A robot's wheel motor sits in a drum, and this lid closes the drum's inner end against rain, dust and stones to IP65. Take the axle as axis and the drum's end face as zero. The drum is 110 mm outside and bored 92 mm, 8 mm deep, with six M3 threads on a 101 mm circle, evenly spaced, the first 30° from the top. Behind the lid lies a circuit board of 54 mm diameter whose screw heads come within 1.9 mm of zero. An M12 × 1 cable socket, with a threaded stem 4 mm long and no nut, must pass through the lid 36 mm above the axis. A suspension arm swings close by outside, so the lid may stand out 4 mm at most, screw heads included, and no wider than the drum. It is opened for service. The yearly need is 200.

Everything that seals here is round, so the lid is turned from 6061-T6 bar, with its groove and recess cut in the lathe; the holes are drilled, and the socket's is tapped M12 × 1, since its stem leaves no room for a nut.

The plate is 3 mm thick and 110 mm across, 1 mm inside the limit and thin enough for the socket's 4 mm stem. Countersunk M3 screws keep its outside flush, clear of the suspension arm.

A flat gasket would need a stiff flange, and there is no height for one. I seal on the bore instead. A spigot of 91.8 mm enters the drum by 7.9 mm and carries an O-ring 89 × 2 in a groove of 89 mm root diameter. That leaves 1.5 mm for a 2 mm cord, a squeeze of 25%, whatever the screws do.

Inside the spigot the lid is hollowed to 86 mm diameter, down to the plate, which clears the board's screw heads by 1.9 mm.

The part in build123d (millimetres):

```python
"""Drum lid. z = 0 is its outside, and the drum's end face lies at z = 3; x points up. The socket's M12 x 1 thread is drawn as a plain 12 hole."""

import math
from build123d import *

CLEAR = {2.5: 2.9, 3: 3.4, 4: 4.5, 5: 5.5, 6: 6.6, 8: 9}
SUNK_HEAD = 2.24
COVER_PLAY = 0.1  # on the radius, off the spigot of a sealed cover


def circle_of(radius, count, start=0):
    return [(radius * math.cos(math.radians(start + 360 * k / count)), radius * math.sin(math.radians(start + 360 * k / count))) for k in range(count)]


DRUM_R = 55
DRUM_LID_BOLTS = circle_of(50.5, 6, 30)
DRUM_PLUG = (36, 0)
DRUM_LID = [(0, 0), (DRUM_R, 0, 1), (DRUM_R, 3), (46 - COVER_PLAY, 3), (46 - COVER_PLAY, 10.9, 0.5), (43, 10.9), (43, 3), (0, 3)]
DRUM_LID_GROOVE = (44.5, 5.2, 7.9)  # root radius and z, for an O-ring 89 x 2
XY = Plane.XY
XZ = Plane.XZ
CUT = Mode.SUBTRACT
MIDDLE = [(0, 0)]


def shape(points):
    """A polygon; a third number rounds that corner."""
    with BuildSketch(mode=Mode.PRIVATE) as sketch:
        Polygon(*(p[:2] for p in points), align=None)
        for radius in {p[2] for p in points if len(p) > 2}:
            fillet([v for v in sketch.vertices() if any(p[2:] == (radius,) and math.dist(p[:2], (v.X, v.Y)) < 1e-6 for p in points)], radius)
    return sketch.sketch


def discs(diameter, at=MIDDLE):
    with BuildSketch(mode=Mode.PRIVATE) as sketch:
        with Locations(*at):
            Circle(diameter / 2)
    return sketch.sketch


def slab(sketch, z0, z1, plane=XY, mode=Mode.ADD, taper=0):
    sketch = shape(sketch) if isinstance(sketch, list) else sketch
    return extrude(plane.offset(z0).location * sketch, amount=abs(z1 - z0), dir=plane.z_dir * math.copysign(1, z1 - z0), taper=taper, mode=mode)


def holes(diameter, z0, z1, at=MIDDLE, plane=XY):
    slab(discs(diameter, at), z0, z1, plane, CUT)


def chamfered(profile):
    """A turned profile with its chamfers worked out."""
    points = []
    for before, point, after in zip(profile[-1:] + profile, profile, profile[1:] + profile[:1]):
        if len(point) < 3:
            points.append(point)
            continue
        for other in (before, after):
            share = point[2] / math.dist(point[:2], other[:2])
            points.append(tuple(a + (b - a) * share for a, b in zip(point[:2], other)))
    return points


def turned(profile, at=MIDDLE, plane=XY, mode=Mode.ADD):
    solid = revolve(XZ.location * (shape(chamfered(profile)) if isinstance(profile, list) else profile), Axis.Z, mode=Mode.PRIVATE)
    add([plane.location * Pos(*p) * solid for p in at], mode=mode)


def ring(inner, outer, z0, z1, edge=0):
    return [(r, z, edge) if edge and r else (r, z) for r, z in ((inner, z0), (outer, z0), (outer, z1), (inner, z1))]


def countersunk(size, z0, z1, at, plane=XY):
    head, hole = SUNK_HEAD * size / 2, CLEAR[size] / 2
    turned([(0, z0), (head, z0), (hole, z0 + math.copysign(head - hole, z1 - z0)), (hole, z1), (0, z1)], at, plane, CUT)


root, z0, z1 = DRUM_LID_GROOVE
with BuildPart() as lid:
    turned(DRUM_LID)
    turned(ring(root, 47, z0, z1), mode=CUT)
    countersunk(3, 0, 3, DRUM_LID_BOLTS)
    holes(12, 0, 3, [DRUM_PLUG])

result = lid.part
```
